- A suction gripper's body is a hollow extrusion, open at both ends. This part shuts the end that has no air connection.
- Body end: 176 mm wide, 42 high. Below it follow a 1 mm gasket and a 5 mm plate, flush with the body; the seal must cover these too.
- A flat rubber gasket, 1 mm, lies between.
- Threads in the body: M5 at ±80 mm from the middle, 8 and 34 mm above the body's underside.
- Vacuum inside, down to −75 kPa.
- The foam pad under the gripper runs on past the body, and needs backing there.
- Knocks against cartons. 300 a year.

The screws sit only at the two sides, 160 mm apart, and the gasket must seal in the middle as well. So stiffness decides. A bar 16 mm thick is over 30 times as stiff as a 5 mm sheet. The vacuum pushes with about 0.63 kN over the whole face, which bends it with under 6 MPa.

The outline is 176 × 48 mm: the body's height plus the 6 mm of gasket and plate below. Its underside then lies level with the plate's and backs the end of the foam.

It is milled from 6061 flat bar, tumbled and painted; there is nothing in it that would repay a die. The upper corners are rounded 4 mm against knocks, the lower ones 1 mm. Four counterbores, 4 mm deep, let in most of each screw head and leave 12 mm under it.

The model, in build123d:

```python
"""Blind cap."""

from typing import NamedTuple
from build123d import *

THIN_GASKET = 1
CLEAR = {3: 3.4, 4: 4.5, 5: 5.5, 6: 6.6, 8: 9, 10: 11, 12: 13.5, 16: 18}
SINK = {4: 8, 5: 10, 6: 11, 8: 15, 10: 18, 12: 20, 16: 26}
WAYS = {"+X": (1, 0, 0), "-X": (-1, 0, 0), "+Y": (0, 1, 0), "-Y": (0, -1, 0), "+Z": (0, 0, 1), "-Z": (0, 0, -1)}


def grid(us, vs):
    return [(u, v) for u in us for v in vs]


def both(v):
    return (-v, v)


def facing(way, point, level):
    """The place on a face that looks along `way` at `level`; point holds the other two coordinates."""
    at = list(point)
    at.insert("XYZ".index(way[1]), level)
    return Plane(origin=at, x_dir=(0, 1, 0) if way[1] == "X" else (1, 0, 0), z_dir=WAYS[way]).location


class Holes(NamedTuple):
    """Like holes, drilled into a face. With a thread, d is the tap drill."""

    way: str
    level: float
    points: list
    d: float
    depth: float
    thread: float = 0
    tap: float = 0
    sink: tuple = ()  # counterbore or spot face: diameter, depth below the level, metal above it
    reamed: bool = False
    pitch: float = 0
    cone: float = 0  # countersink
    frame: Location = Location()  # of a slanted face

    def mouths(self):
        return [self.frame * facing(self.way, p, self.level) for p in self.points]

    def places(self, lift=0):
        """Where screws bear: on the face, or on the floor of the counterbore."""
        return [mouth * Pos(0, 0, lift - (self.sink[1] if self.sink else 0)) for mouth in self.mouths()]


def clearance(way, level, points, size, length, sunk=None, proud=0):
    return Holes(way, level, points, CLEAR[size], length + 2, sink=() if sunk is None else (SINK[size], sunk, proud))


def turned(profile, angle=360):
    """A solid of revolution about Z from (diameter, z) corners."""
    with BuildPart() as part:
        with BuildSketch(Plane.XZ):
            Polygon(*[(d / 2, z) for d, z in profile], align=None)
        revolve(axis=Axis.Z, revolution_arc=angle)
    return part.part


def drill(*groups):
    """Takes holes out of the part that is being built."""
    for h in groups:
        over = h.sink[2] if h.sink else 0
        side, z = [], over
        if h.sink:
            z = -h.sink[1]
            side += [(h.sink[0], over), (h.sink[0], z)]
        if h.cone:
            z = -(h.cone - h.d) / 2
            side += [(h.cone, 0)]
        if h.thread:
            side += [(h.thread, z), (h.thread, -h.tap)]
            z = -h.tap
        side += [(h.d, z), (h.d, -h.depth), (0, -h.depth - 0.3 * h.d), (0, over)]
        tool = turned(side)
        add([mouth * tool for mouth in h.mouths()], mode=Mode.SUBTRACT)


def outline(*corners):
    """A polygon of (x, y) or (x, y, radius) corners."""
    clockwise = sum(a[0] * b[1] - b[0] * a[1] for a, b in zip(corners, corners[1:] + corners[:1])) < 0
    with BuildSketch() as sketch:
        Polygon(*[c[:2] for c in corners[::-1 if clockwise else 1]], align=None)
        for x, y, r in (c for c in corners if len(c) == 3 and c[2]):
            fillet(sketch.vertices().sort_by_distance((x, y, 0))[0], r)
    return sketch.sketch


def plate(shape, thickness, *holes):
    with BuildPart() as part:
        extrude(shape, thickness, dir=(0, 0, 1))
        drill(*holes)
    return part.part


BODY = (176, 446, 42)
END_CAP = 16
VALVE_PLATE = 5
END_POINTS = grid(both(80), (8, 34))
VALVE_UNDER = -THIN_GASKET - VALVE_PLATE
CAP_SCREW_HOLES = clearance("+Z", END_CAP, END_POINTS, 5, END_CAP, 4)


def end_cap_shape():
    return outline((-BODY[0] / 2, VALVE_UNDER, 1), (BODY[0] / 2, VALVE_UNDER, 1), (BODY[0] / 2, BODY[2], 4), (-BODY[0] / 2, BODY[2], 4))


result = plate(end_cap_shape(), END_CAP, CAP_SCREW_HOLES)
```
